- Top surface of a drone's right aileron.
- Datum: the hinge line, just under the top surface.
- Opening in the wing: 674 mm long. The fixed skin ends 0.4 mm ahead of the hinge line.
- Trailing edge: 90.6 mm behind the hinge line at the inner end, 63.3 mm at the outer.
- Outside shape: continues the wing's NACA 4413 section, chord 280 mm inboard and 195 mm outboard.
- Glued under it: a 16 mm cloth hinge strip centred on the hinge line; a plywood web from 10.5 mm behind it; a foam core; a rib at each end. The lower skin meets it at the trailing edge.
- Motion ±20 degrees. Air load about 40 N on the whole aileron at 129 km/h.
- Outdoors, in sun. 60 a year.

Foam, web and ribs hold this skin over most of its area, so it only has to be smooth, light and true on the inside. That lets it be 0.7 mm ASA, about 38 g, which stands sun without paint.

It is vacuum-formed over a one-sided tool. The face that touches the tool is the inner one, so the glued parts meet the accurate side. The curve is shallow and has no undercut. A router then trims the outline.

It is 671 mm long, which leaves 1.5 mm at each end of the opening. The front edge stops 0.4 mm behind the hinge line: with the fixed skin that makes a 0.8 mm slit, where only the cloth bends. Some 7.6 mm of the strip lies glued under this edge, clear of the web.

At the back the inside ends 1.5 mm short of the trailing edge, which leaves a land for the glue to the lower skin.

The model, in CadQuery:

```python
"""Right aileron upper skin.

X runs outboard from the middle of the wing, Y forward, Z up from the chord plane; the trailing edge is at Y = -220.
The hinge line runs from (862, -129.4, 20.0) to (1533, -156.7, 13.8).
"""

import math
import cadquery as cq

SKIN, TE_LAND = 0.7, 1.5
TE, CHORD, TAPER = -220, 390, 0.127
CAMBER, THICK = 0.04, 0.13  # NACA 4413
HINGE, FLAP = 0.68, (862, 1533)
HINGE_GAP = 0.8


def chord(x):
    return CHORD - TAPER * abs(x)


def naca(u):
    """Upper height of a NACA four-digit section, in chords, at u chords behind its nose."""
    mean = CAMBER / 0.16 * (0.8 * u - u * u) if u < 0.4 else CAMBER / 0.36 * (0.2 + 0.8 * u - u * u)
    return mean + 5 * THICK * (0.2969 * u ** 0.5 - 0.126 * u - 0.3516 * u ** 2 + 0.2843 * u ** 3 - 0.1036 * u ** 4)


def core(x):
    """Chord of the mould line, the inner face of the skins."""
    return chord(x) - SKIN - TE_LAND


def hinge_y(x):
    return TE + TE_LAND + core(x) * (1 - HINGE)


def half_foil(x, out):
    """The upper half of the section at x, from nose to tail, out from the mould line."""
    length, points = core(x), []
    for k in range(14):
        u = (1 - math.cos(math.pi * k / 14)) / 2
        normal = cq.Vector(naca(u + 1e-5) - naca(u), 1e-5).normalized() if k else cq.Vector(1, 0)
        points.append(cq.Vector(TE + TE_LAND + length * (1 - u), length * naca(u)) + normal * out)
    tail_y = TE + TE_LAND * (1 - out / SKIN)
    points.append(cq.Vector(tail_y, out))
    ways = [cq.Vector(-0.05, 1) * (abs(points[1].y) * 0.97), (points[-1] - points[-2]) * 0.5]

    section = cq.Workplane("YZ", origin=(x, 0, 0)).spline(
        points, tangents=ways, parameters=list(range(15)), scale=False
    )
    if out:
        section = section.lineTo(tail_y, 0)
    return section.close().val()


def half_panel(stations, out):
    return cq.Workplane(obj=cq.Solid.makeLoft([half_foil(x, out) for x in stations], True))


def panel_skin(x0, x1, wall=SKIN):
    return half_panel((x0, x1), wall).cut(half_panel((x0 - 1, x1 + 1), 0))


def behind_hinge(ahead):
    """The plan of a control surface, from ahead of its hinge line to beyond the trailing edge."""
    a, b = FLAP
    return (
        cq.Workplane("XY")
        .polyline([(a, TE - 10), (b, TE - 10), (b, hinge_y(b) + ahead), (a, hinge_y(a) + ahead)])
        .close()
    )


def make_flap_skin():
    outline = behind_hinge(-HINGE_GAP / 2).extrude(60, both=True)
    return panel_skin(FLAP[0] - 2, FLAP[1] + 2).intersect(outline)


result = make_flap_skin()
```
